Under the front edge of a robot's lid hangs a steel striker that the lock catches. It is held by two M4 x 10 screws, 14 mm apart fore and aft, that pass up through its 3 mm foot and the lid's 3 mm plastic lining; the part wanted here takes those screws inside the closed lid, where no spanner will ever reach. Someone who tries to force the lid pulls the striker down with 220 N, 14 mm to one side of the screws; on their other side the foot ends 10 mm beyond them. Above the lining there are 20 mm of height, and its free flat area reaches 36 mm from the screws' midpoint toward the lid's edge. It gets damp, and 60 a year are enough.

Screws straight into 3 mm of plastic would tear out, and loose nuts could not be held once the lid is bonded. So the threads go into a plate that is glued to the lining before the lid is closed.

I cut it from 5 mm 6061 and tap two M4 holes 14 apart. Five millimetres hold about seven turns of thread, of which the screws use nearly six, and aluminium does not rust in a closed, damp space.

The pull presses the plate against the lining, so the adhesive only keeps it in place and stops it from turning. The striker levers on the end of its foot, so the screws draw the plate down with 220 x (14 + 10) / 10 = 528 N. At 80 x 36 it spreads them to a mean of about 0.18 MPa on the plastic, which is still little. The long side lies across the lid, because the pull acts 14 mm to one side and tries to tip the plate that way. The 18 mm half-width stays on the flat area, and the 6 mm corners do not dig into the lining.

CAD program (FreeCAD, mm):

```python
"""Striker backing plate."""

import FreeCAD as App
import Part
from FreeCAD import Vector

SIDES = (1, -1)
STRIKER_Y = -315
BACKING_T = 5
STRIKER_SCREWS = [(14, STRIKER_Y + s * 7) for s in SIDES]


def rounded(width, length, radius, thickness):
    box = Part.makeBox(width, length, thickness, Vector(-width / 2, -length / 2, 0))
    corners = [e for e in box.Edges if e.BoundBox.ZLength > thickness / 2]
    return box.makeFillet(radius, corners)


STRIKER_BACKING_AT = (STRIKER_SCREWS[0][0], STRIKER_Y)
plate = rounded(80, 36, 6, BACKING_T)
middle = STRIKER_BACKING_AT
holes = [(4, STRIKER_SCREWS)]

part = plate
for d, points in holes:
    for x, y in points:
        at = Vector(x - middle[0], y - middle[1], -1)
        part = part.cut(Part.makeCylinder(d / 2, BACKING_T + 2, at))

result = part
Part.show(result)
```
